Four of these parts stand round the liquid tank of a disinfection robot. They hold its lid at the right height and carry the mist unit above.

- Datum: top of the steel floor under the tank, z = 0; axes at x, y = ±100 from the tower's middle.
- Below: the floor is 3 mm thick, with a 6.6 mm hole. Under it is a post with an M6 thread 15 mm deep. The part has to clamp the floor on this post.
- Above: the lid's underside must lie at z = 346 to squeeze the tank's seal correctly. The lid is 3 mm thick, and an M6 stud 15 mm long comes down through it.
- The seal lifts the lid with about 400 N, so 100 N on each.
- The tank's bevelled corner passes 8.4 mm from the axis.
- Disinfectant may drip on it.
- 1600 a year.

The length between the shoulders sets the squeeze of the seal, so the part is one solid piece faced to 346 mm at both ends, with no nuts to adjust.

It is hexagon bar, 12 mm across flats, which a spanner can turn at its upper end and which still clears the tank's corner by more than 1 mm. Stainless 303 machines freely and stands drips.

The lower end is turned to an M6 stud 15 mm long. It passes the floor and enters the post by 12 mm, and the shoulder clamps the floor. The threading tool runs out in a relief 2.5 mm long. Its core of 4.4 mm is the weakest section: 100 N / 15.2 mm² = 6.6 MPa.

The upper end has an M6 thread 15 mm deep. The stud from above uses 12 mm of it, so the lid is clamped before the stud bottoms.

CAD program (FreeCAD, mm):

```python
"""Tank rod."""

import math
import FreeCAD as App
import Part
from FreeCAD import Vector

TAP_DRILL = {3: 2.5, 4: 3.3, 6: 5.0, 8: 6.8}
LEAD_IN = 0.5
DRILL_POINT = 118
STUD_L, RELIEF_W, RELIEF_DEPTH = 15, 2.5, 0.8
TAPPED = {4: (12, 16), 6: (15, 20), 8: (18, 24)}  # thread size: depth of the thread, depth of the drilled hole
TOWER_Z = 357
RIM_H = 8
RIM_SPIGOT = 4
ROD_AF = 12
FRAME_T = 3
FLOOR_Z = TOWER_Z + RIM_H + RIM_SPIGOT
TANK_Z = FLOOR_Z + FRAME_T
TANK_H = 333
TANK_SEAL_GAP = 13
TANK_LID_Z = TANK_Z + TANK_H + TANK_SEAL_GAP


def blind_hole(d, depth):
    """A drilled hole with its point, down from z = 0."""
    point = d / 2 / math.tan(math.radians(DRILL_POINT / 2))
    drill = Part.makeCylinder(d / 2, depth, Vector(0, 0, -depth))
    return drill.fuse(Part.makeCone(0, d / 2, point, Vector(0, 0, -depth - point)))


def tapped_hole(d):
    """A blind thread with its lead-in and its tap drill, down from z = 0."""
    thread, depth = TAPPED[d]
    hole = blind_hole(TAP_DRILL[d], depth)
    bore = Part.makeCylinder(d / 2, thread, Vector(0, 0, -thread))
    lead_in = Part.makeCone(d / 2, d / 2 + LEAD_IN, LEAD_IN, Vector(0, 0, -LEAD_IN))
    return hole.multiFuse([bore, lead_in]).removeSplitter()


def threaded_end(d, length):
    """A threaded end with its relief and chamfer, down from a shoulder at z = 0."""
    r, root = d / 2, d / 2 - RELIEF_DEPTH
    relief = Part.makeCylinder(root, RELIEF_W, Vector(0, 0, -RELIEF_W))
    thread = Part.makeCylinder(r, length - RELIEF_DEPTH - RELIEF_W, Vector(0, 0, RELIEF_DEPTH - length))
    chamfer = Part.makeCone(root, r, RELIEF_DEPTH, Vector(0, 0, -length))
    return relief.multiFuse([thread, chamfer])


def pillar(across_flats, length, top):
    """Hexagon bar, tapped at the top; below, an M6 stud."""
    radius = across_flats / 2 / math.cos(math.radians(30))
    corners = [Vector(radius * math.cos(math.radians(a)), radius * math.sin(math.radians(a)), 0)
               for a in range(0, 360, 60)]
    hexagon = Part.Face(Part.makePolygon(corners + corners[:1]))
    bar = hexagon.extrude(Vector(0, 0, length))
    bar = bar.cut(tapped_hole(top).translated(Vector(0, 0, length)))
    return bar.fuse(threaded_end(6, STUD_L)).removeSplitter()


result = pillar(ROD_AF, TANK_LID_Z - TANK_Z, 6)
Part.show(result)
```
